Background: a robot's vertical tool shaft needs an upper end stop that also shows below the arm's nose. The part hangs round the shaft, and a steel collar on the shaft runs up against it.

Requirements, with depths measured down from the floor of its seat:
- Seat: a turned aluminium cup, 55 mm bore, 1.5 mm deep; the part is glued into it.
- Shaft: 25 mm, turning and sliding through, never touching.
- Steel collar: 40 mm across; it must first touch at 55 mm, which is 5 mm past the working stroke.
- The nose cover surrounds it from 2 to 4.5 mm down, with a 59 mm hole.
- Stop 27 J, the worst overrun at full speed, and the lift drive, which still pushes with up to 1600 N, with well under 16 kN, which is what the shaft's retaining ring bears.
- Oil and grease from the shaft reach it.
- 600 a year.

A metal stop would pass the whole blow to the retaining ring, so the collar itself is the spring. It is a thick sleeve of nitrile rubber, 90 Shore A, which stands the shaft's grease, pressed in a mould with a mandrel for the bore.

The sleeve is 55 mm long and 55 mm across, with a 28 mm bore that clears the shaft by 1.5 mm. The drive pushes on through the squeeze, so the sleeve takes 27 J + 1600 N × 12 mm = 46 J. I estimate that this squeezes it by about 12 mm with 7.5 kN (½ × 7.5 kN × 12 mm = 45 J), less than half of what the ring bears; a drop test with 46 J must confirm it. The steel collar presses only on the face between 28 and 40 mm, π/4 × (40² − 28²) = 641 mm², so the rubber sees about 12 MPa there.

Three grooves, 2 mm wide and 1.5 mm deep, give the ribbed look and leave 12 mm of wall. The lower edge has a 1 mm chamfer.

The model, in FreeCAD:

```python
"""Ribbed collar. The quill's upper stop, in nitrile rubber of 90 Shore A. The 27 J of a full-speed overrun and the drive's 1600 N squeeze it by about 12, with 7.5 kN; the circlip bears 16. Heights are the robot's: the seat's floor is at z = 420.5."""

import FreeCAD as App
import Part
from FreeCAD import Vector

OVERTRAVEL = 5
COVER_LOW = 416
COVER_WALL = 2.5
QUILL_TIP = 304.5
QUILL_FREE = 32
TIE_THICK = 14
TIE_LOW = QUILL_TIP + QUILL_FREE
COLLAR_WIDE = 10
RIBBED_D = 55
RIBBED_LOW = TIE_LOW + TIE_THICK + COLLAR_WIDE + OVERTRAVEL
RIBBED_GROOVES = (376, 386, 396)
RIBBED_GROOVE = (2, 1.5)
COLLAR_SEAT_LOW = COVER_LOW + COVER_WALL + 0.5
BUFFER_SEAT = 1.5
BUFFER_BORE = 28


def boss(d, z0, z1):
    return Part.makeCylinder(d / 2, z1 - z0, Vector(0, 0, z0))


RIBBED_TOP = COLLAR_SEAT_LOW + BUFFER_SEAT

collar = boss(RIBBED_D, RIBBED_LOW, RIBBED_TOP)
collar = collar.makeChamfer(1, [min(collar.Edges, key=lambda e: e.CenterOfMass.z)])
for z in RIBBED_GROOVES:
    z0, z1 = z - RIBBED_GROOVE[0] / 2, z + RIBBED_GROOVE[0] / 2
    groove = boss(RIBBED_D + 2, z0, z1).cut(boss(RIBBED_D - 2 * RIBBED_GROOVE[1], z0, z1))
    collar = collar.cut(groove)
collar = collar.cut(boss(BUFFER_BORE, RIBBED_LOW - 1, RIBBED_TOP + 1))

result = collar
Part.show(result)
```
